- Clamps a robot's hollow head to the neck below it, and steadies it against a square post that runs up through both.
- Datum: the post's axis.
- The post is 31.75 mm square. The head must be free to shift up and down on it by a few millimetres, because the plastic body swells.
- Four M4 screws come up from below at ±25.5 mm both ways, through two 4 mm plastic walls.
- A pad 22 mm wide and 8 mm thick on the post's front has to pass during assembly. Two leads, up to 3.5 mm thick, run up there afterwards.
- The neck is 92 mm wide inside, with a 56 mm hole in its floor.
- The head weighs about 1.5 kg.
- Indoors, dry. 300 a year.

Four loose nuts inside the head would be hard to hold while the screws come up from below, so this plate is the nut for all four. It is laser-cut from 4.76 mm mild steel and zinc plated. That thickness gives M4 almost seven turns of thread.

The disc is 84 mm across. It drops into the 92 mm neck and bears on the floor well outside the 56 mm hole, with 3.9 mm of steel outside each thread. The square hole in the middle is 32.75 mm, so the post holds the head sideways within half a millimetre and still lets it slide as the shells grow.

A slot 24 × 54 mm crosses the square hole. In front it leaves 11 mm beside the post, which passes the 8 mm pad and later the two leads. The slot is the same at the back, so the plate can go in with either end forward.

CAD program (CadQuery, mm):

```python
"""Neck plate."""

import cadquery as cq

NECK_SCREWS = [(x, y) for x in (-25.5, 25.5) for y in (-25.5, 25.5)]
WAIST_T = 4.76
SPINE = 31.75
SPINE_PLAY = 1
NECK_PLATE_D, NECK_NOTCH = 84, (24, 54)

spine_hole = (
    cq.Workplane("XY")
    .rect(SPINE + SPINE_PLAY, SPINE + SPINE_PLAY)
    .extrude(WAIST_T)
    .edges("|Z")
    .fillet(2)
)

# face pad and cables pass here
notch = cq.Workplane("XY").rect(*NECK_NOTCH).extrude(WAIST_T).edges("|Z").fillet(3)

# Lies in the head as the nut of the neck screws, and slides on the spine
result = (
    cq.Workplane("XY")
    .circle(NECK_PLATE_D / 2)
    .pushPoints(NECK_SCREWS)
    .circle(4 / 2)
    .extrude(WAIST_T)
    .cut(spine_hole)
    .cut(notch)
)
```
